- Driven link of a gripper's parallelogram. A sliding yoke turns it, and its far end moves the finger.
- Datum: the fixed pivot, a 6 mm pin between cheeks 40.2 mm apart.
- Finger pin: 6 mm, 55 mm away, as in the parallel link. The finger's fork is 26.2 mm wide inside, and its cheeks reach 8 mm round that pin.
- Both pins run in dry bushes, 8 mm outside and 10 mm long, two to a pin.
- The yoke has a slot 7.1 mm wide and 28 mm deep along the pins, square to its travel, and moves ±6 mm. It acts 18 mm inboard of the pivot; the slot's mouth is 15 mm inboard and its closed end 22 mm. At mid travel it is level with the pivot, and the link leans 25° outward from the line of travel.
- Loads: 460 N from the yoke, 550 N at the finger pin, 1,000 N at the pivot.
- Steam and coffee.
- 1,000 a year.

It is milled from a 6061 block in one outline, with both bores reamed, and anodised against steam. At 1,000 a year a forging die or a mould wouldn't pay.

A toe reaches 21.5 mm from the pivot, with the middle of its round end at 18 mm, which leaves 0.5 mm to the slot's closed end. It stands at 115° to the link, so it lies level in the yoke's slot at mid travel. Its round end of 7 mm rolls and slides in the slot as the link swings. Behind it the neck thins to 4 mm, which gives the slot's lips room. That neck is the weakest place: 460 N × 5.8 mm over 40 × 4² / 6 mm³ makes 25 MPa, far below what 6061-T6 bears.

The pivot boss is 18 mm across and the far one 15 mm, as the pivot carries more. Two bushes share the 1,000 N: 1,000 / (2 × 6 × 10) = 8.3 MPa.

The link fills the cheeks at 40 mm wide, so it can't tilt. Over its last 20 mm before the finger pin it narrows to a 26 mm tongue for the fork.

The model, in FreeCAD:

```python
"""Crank."""

import math
import FreeCAD as App
import Part
from FreeCAD import Vector

LINK = 55
LINK_ANGLE = 25
LINK_W = 40
CRANK_BOSS = 18
LINK_BOSS = 15
TONGUE_W = 26
TONGUE_L = 20
BUSH_D = 8
TOE = 18
TOE_D = 7
TOE_NECK = 4
LINK_FILLET = 5.2


def line(start, end):
    return Part.LineSegment(start, end).toShape()


def arc(start, middle, end):
    return Part.Arc(start, middle, end).toShape()


def fillet(centre, start, end):
    middle = centre + ((start - centre) + (end - centre)).normalize() * LINK_FILLET
    return arc(start, middle, end)


def crank_outline():
    """Along x from its pivot, with a toe that the yoke pushes."""
    slope = (CRANK_BOSS - LINK_BOSS) / 2 / LINK
    normal = Vector(slope, math.sqrt(1 - slope ** 2), 0)
    link_top = Vector(LINK, 0, 0) + normal * (LINK_BOSS / 2)
    link_bottom = Vector(link_top.x, -link_top.y, 0)
    boss_bottom = Vector(normal.x, -normal.y, 0) * (CRANK_BOSS / 2)

    angle = math.radians(90 + LINK_ANGLE)
    along = Vector(math.cos(angle), math.sin(angle), 0)
    across = Vector(-math.sin(angle), math.cos(angle), 0)
    toe = along * TOE

    # Fillet centres: the toe's right side runs into the flank, its left side into the boss
    side = TOE_NECK / 2 + LINK_FILLET
    boss_reach = CRANK_BOSS / 2 + LINK_FILLET
    toe_reach = TOE_D / 2 + LINK_FILLET
    root_right = along * ((boss_reach + side * normal.dot(across)) / normal.dot(along)) - across * side
    root_left = along * math.sqrt(boss_reach ** 2 - side ** 2) + across * side
    tip = along * (TOE - math.sqrt(toe_reach ** 2 - side ** 2))
    tip_right = tip - across * side
    tip_left = tip + across * side

    # Where the fillets meet the flank, the neck, the toe and the boss
    inward = across * LINK_FILLET
    flank_end = root_right - normal * LINK_FILLET
    toe_right = toe + (tip_right - toe) * (TOE_D / 2 / toe_reach)
    toe_left = toe + (tip_left - toe) * (TOE_D / 2 / toe_reach)
    boss_left = root_left * (CRANK_BOSS / 2 / boss_reach)

    return Part.Face(Part.Wire([
        line(boss_bottom, link_bottom),
        arc(link_bottom, Vector(LINK + LINK_BOSS / 2, 0, 0), link_top),
        line(link_top, flank_end),
        fillet(root_right, flank_end, root_right + inward),
        line(root_right + inward, tip_right + inward),
        fillet(tip_right, tip_right + inward, toe_right),
        arc(toe_right, along * (TOE + TOE_D / 2), toe_left),
        fillet(tip_left, toe_left, tip_left - inward),
        line(tip_left - inward, root_left - inward),
        fillet(root_left, root_left - inward, boss_left),
        arc(boss_left, Vector(-CRANK_BOSS / 2, 0, 0), boss_bottom),
    ]))


def link_holes():
    return [Part.makeCylinder(BUSH_D / 2, LINK_W + 2, Vector(x, 0, -LINK_W / 2 - 1)) for x in (0, LINK)]


profile = crank_outline()
profile.translate(Vector(0, 0, -LINK_W / 2))
part = profile.extrude(Vector(0, 0, LINK_W))

for z in (TONGUE_W / 2, -TONGUE_W / 2 - LINK_W):
    part = part.cut(Part.makeBox(2 * TONGUE_L, 2 * CRANK_BOSS, LINK_W, Vector(LINK - TONGUE_L, -CRANK_BOSS, z)))
for hole in link_holes():
    part = part.cut(hole)

result = part
Part.show(result)
```
